This is the middle body of a 28 N m servo motor. It holds the stator, joins the front flange to the rear shield and sheds the heat.

- Datum: the front flange's rear face. The shield seats 127 mm behind it.
- Stator: 159.9 mm across, from 24 to 108 mm; its windings stand out 10 mm further at each end.
- The flange's spigot is 156.9 mm across and 9 mm long; the shield's is 159.9 mm and 5 mm.
- Both are held by four M6 screws on a 178 mm circle, at 25° and every 90° on.
- Four M12 screws with 18 mm heads fix the motor from behind, at 45° on a 215 mm circle. They and their key must pass outside the body.
- A power socket, M25 x 1.5 with 8 mm of thread, sits on the 0° side, 108 mm back.
- Torque: 78 N m at peak. Room: 200 mm square.
- 300 a year.

Every cross-section of this body is the same outside, so it is cut from an extruded 6063-T6 bar, which also conducts heat well. Only the bore, end faces and threads are machined; then it is painted.

The section is 190 mm square with a 31 mm notch at each corner. The notch gives the M12 heads 3 mm of air, and lets a long key reach them from behind. The wall is 15 mm at the middle of each side and about 13 mm at the notches.

The bore is 160 mm from the rear, and 157 mm over the first 24 mm. The resulting 1.5 mm shoulder stops the stator at its place, and the narrower part centres the flange. The stator is bonded in: 78 N m on its rim is 980 N over 42,000 mm², next to nothing for epoxy.

The M6 threads are 18 mm deep at both ends, three diameters, because aluminium strips easily. The socket's thread runs through the wall into the bore, where half of the hole opens behind the stator's core and lets the leads in.

CAD program (CadQuery, mm):

```python
"""Main motor housing. z runs back from the motor's mounting face, so the datum, the front flange's rear face, lies at z = 18."""

import math
import cadquery as cq

DRILL_POINT = 140
LEAD_IN = 0.6
TIE_ANGLE = 25
NOTCH_R = 6
STATOR_SHOULDER = 1.5

square = 190
notch = 31
flange = 18
housing_end = 145
tie, tie_pitch = 6, 1
tie_circle = 178
stator_d = 160
stack_start = 42
socket_d, socket_z = 25, 126  # the power socket: thread and place along the housing

# The housing's bore in front of the shoulder on which the stator stops.
register = stator_d - 2 * STATOR_SHOULDER
length = housing_end - flange
inner = square - 2 * notch

# A square with a channel at each corner for the fixing screws.
body = (
    cq.Workplane("XY", origin=(0, 0, flange))
    .rect(square, inner)
    .extrude(length)
    .union(cq.Workplane("XY", origin=(0, 0, flange)).rect(inner, square).extrude(length))
    .edges("|Z and (>X or <X or >Y or <Y)")
    .fillet(2)
)
reach = inner / 2 + 1
body = (
    body.edges("|Z")
    .edges(cq.selectors.BoxSelector((-reach, -reach, flange), (reach, reach, housing_end)))
    .fillet(NOTCH_R)
)

# The line of its bore; the stator's shoulder keeps its corner.
bore = (
    cq.Workplane("XZ")
    .polyline([
        (0, flange),
        (register / 2 + LEAD_IN, flange),
        (register / 2, flange + LEAD_IN),
        (register / 2, stack_start),
        (stator_d / 2, stack_start),
        (stator_d / 2, housing_end - LEAD_IN),
        (stator_d / 2 + LEAD_IN, housing_end),
        (0, housing_end),
    ])
    .close()
    .revolve(360, (0, 0, 0), (0, 1, 0))
)

power_tap = (
    cq.Workplane("YZ", origin=(square / 2, 0, socket_z))
    .circle(socket_d / 2)
    .extrude(-((square - stator_d) / 2 + 2))
)

# A blind tapped hole, down from its mouth at the origin
depth = 3 * tie
drilled = depth + 3 * tie_pitch
core = (tie - tie_pitch) / 2
point = drilled + core / math.tan(math.radians(DRILL_POINT / 2))
tap = (
    cq.Workplane("XZ")
    .polyline([(0, 0), (tie / 2, 0), (tie / 2, -depth), (core, -depth), (core, -drilled), (0, -point)])
    .close()
    .revolve(360, (0, 0, 0), (0, 1, 0))
    .val()
)
rear_taps = (
    cq.Workplane("XY", origin=(0, 0, housing_end))
    .polarArray(tie_circle / 2, TIE_ANGLE, 360, 4)
    .eachpoint(lambda loc: tap.moved(loc), True)
)
front_taps = (
    cq.Workplane(cq.Plane(origin=(0, 0, flange), xDir=(1, 0, 0), normal=(0, 0, -1)))
    .polarArray(tie_circle / 2, -TIE_ANGLE, 360, 4)
    .eachpoint(lambda loc: tap.moved(loc), True)
)

result = body.cut(bore).cut(power_tap).cut(front_taps).cut(rear_taps)
```
